A robot vacuum's wheel gearbox needs its last intermediate gear, in one piece. Datum: the larger wheel's outer face, positive toward the small end; mm.

- Turns freely on a fixed 2 mm steel pin, between faces at -0.2 and 13.0.
- Driven by a 13-tooth nylon pinion, module 0.8, shift +0.3, 17.6 away, which reaches to 5.1.
- Drives a 29-tooth wheel of glass-filled nylon, module 0.8, shift -0.3, 16.8 away, from 5.5 to 12.5.
- That wheel's axle, 5.95 diameter, runs past the whole gear.
- Pressure angle 20°.
- Load: 34 N at the slow mesh for a second at a sill, and 84 N if the robot's wheel jams, until the motor is cut off. About 180 rpm in cleaning.
- Thin grease, little noise, 600,000 a year.

The centre distances settle the teeth: 2 × 17.6 / 0.8 = 44 leaves 31 for the wheel, and 2 × 16.8 / 0.8 = 42 leaves 13 for the pinion. The wheel then clears the passing axle by 0.9 mm.

Both mates are nylon, so this gear is acetal; unlike plastics wear less on each other, and acetal runs well on a steel pin. It is injection moulded in one piece. Thirteen teeth would be undercut at 20 degrees, so the pinion is shifted by +0.3, which also thickens its roots. The 34 N over 7 mm of contact gives roughly 20 MPa there, with a form factor near 0.3. A jam's 84 N gives 50 MPa, against a yield of about 65 MPa for acetal. But that form factor counts on rounded roots; at sharp corners a jam could crack a tooth. So every tooth root has a 0.2 mm radius. It rises at most 0.19 mm from the root, and the mating teeth's tips stop 0.2 mm short of the root, so it stays clear of them.

The wheel is 4.8 mm wide and cored from both sides to a 1.8 mm web. A ring-shaped recess from the wheel's end, 3.3 mm deep, thins the wheel's middle, so thick plastic there does not sink and pull the wheel's teeth out of round. It does not reach the pinion, which stays solid for 3.4 mm from bore to roots and needs a longer hold under pressure in the mould. The bore is 2.1 mm, and a small collar takes the end rub at the pinion's end.

The part in CadQuery (millimetres):

```python
"""Third gear."""

import math
import cadquery as cq


def step(start, length, angle):
    return start[0] + length * math.cos(math.radians(angle)), start[1] + length * math.sin(math.radians(angle))


STAGES = [(0.5, 12, 48, 0.3, 4, -8), (0.6, 19, 45, 0, 3.6, -43), (0.8, 13, 31, 0.3, 4.8, 3), (0.8, 13, 29, 0.3, 7, -62)]
PRESSURE_ANGLE, THINNING = 20, 0.1  # each tooth is thinned by this share of the module
ROOT_FILLET = 0.2  # radius at every tooth root; it ends just below the mating teeth's tips
GEAR_FACES = [(-2.3, 6.7), (6.7, -2.8), (2.3, -10.2)]  # heights in the gearbox of each compound gear's wheel end and pinion end; only their distance counts here, as the part's own z starts at its wheel end
GEAR_WEB = 1.8
GEAR_BORE = 2.1
COLLAR_D = 5
COLLAR_H = 0.3


def turned(profile):
    """Revolves a profile of (radius, z) about z."""
    return cq.Workplane("XZ").polyline(profile).close().revolve(360, (0, 0, 0), (0, 1, 0))


def root_radius(module, teeth, shift):
    return module * (teeth / 2 - 1.25 + shift)


def tip_radius(module, teeth, shift):
    return module * (teeth / 2 + 1 + shift)


def toothed(module, teeth, shift, z0, z1):
    """An involute gear from z0 up to z1, with a tooth on +x."""
    angle = math.radians(PRESSURE_ANGLE)
    base, root, tip = module * teeth / 2 * math.cos(angle), root_radius(module, teeth, shift), tip_radius(module, teeth, shift)
    start = max(base, root)

    def half(radius):
        roll = math.acos(base / max(radius, base))
        return math.degrees((math.pi / 2 + 2 * shift * math.tan(angle) - THINNING) / teeth + math.tan(angle) - angle - math.tan(roll) + roll)

    def flank(side, radius, turn=0):
        return step((0, 0), radius, turn + side * half(radius))

    middle = (start + tip) / 2
    outline = cq.Workplane("XY", origin=(0, 0, z0)).moveTo(*flank(-1, root))
    for k in range(teeth):
        turn = 360 * k / teeth
        if k:
            outline = outline.lineTo(*flank(-1, root, turn))
        if start > root:
            outline = outline.lineTo(*flank(-1, start, turn))
        outline = (
            outline.threePointArc(flank(-1, middle, turn), flank(-1, tip, turn))
            .lineTo(*flank(1, tip, turn))
            .threePointArc(flank(1, middle, turn), flank(1, start, turn))
        )
        if start > root:
            outline = outline.lineTo(*flank(1, root, turn))
    return (
        outline.close()
        .extrude(z1 - z0)
        .edges("|Z")
        .filter(lambda e: math.hypot(e.Center().x, e.Center().y) < root + 0.01)
        .fillet(ROOT_FILLET)
    )


def wheel_of(stage, hub_r):
    """A stage's wheel from z = 0 up, cored out to a web on both sides."""
    module, _, teeth, shift, width, _ = stage
    rim_r, deep = root_radius(module, teeth, -shift) - 2.7 * module, (width - GEAR_WEB) / 2
    wheel = toothed(module, teeth, -shift, 0, width)
    for face, floor in ((0, deep), (width, width - deep)):
        wheel = wheel.cut(turned([(hub_r, face), (rim_r, face), (rim_r - 0.15, floor), (hub_r + 0.15, floor)]))
    return wheel


def compound_gear(k):
    module, teeth, _, shift, _, _ = STAGES[k + 1]
    width, length = STAGES[k][4], abs(GEAR_FACES[k][1] - GEAR_FACES[k][0])
    core_r = root_radius(module, teeth, shift) - 0.9
    collar = cq.Workplane("XY", origin=(0, 0, length)).circle(COLLAR_D / 2).extrude(COLLAR_H)
    bore = cq.Workplane("XY").circle(GEAR_BORE / 2).extrude(length + COLLAR_H)
    return (
        wheel_of(STAGES[k], tip_radius(module, teeth, shift) + 0.1)
        .union(toothed(module, teeth, shift, width, length))
        .cut(turned([(COLLAR_D / 2, 0), (core_r + 1.2, 0), (core_r + 1, width - 1.5), (COLLAR_D / 2 + 0.1, width - 1.5)]))
        .union(collar)
        .cut(bore)
    )


result = compound_gear(2)
```
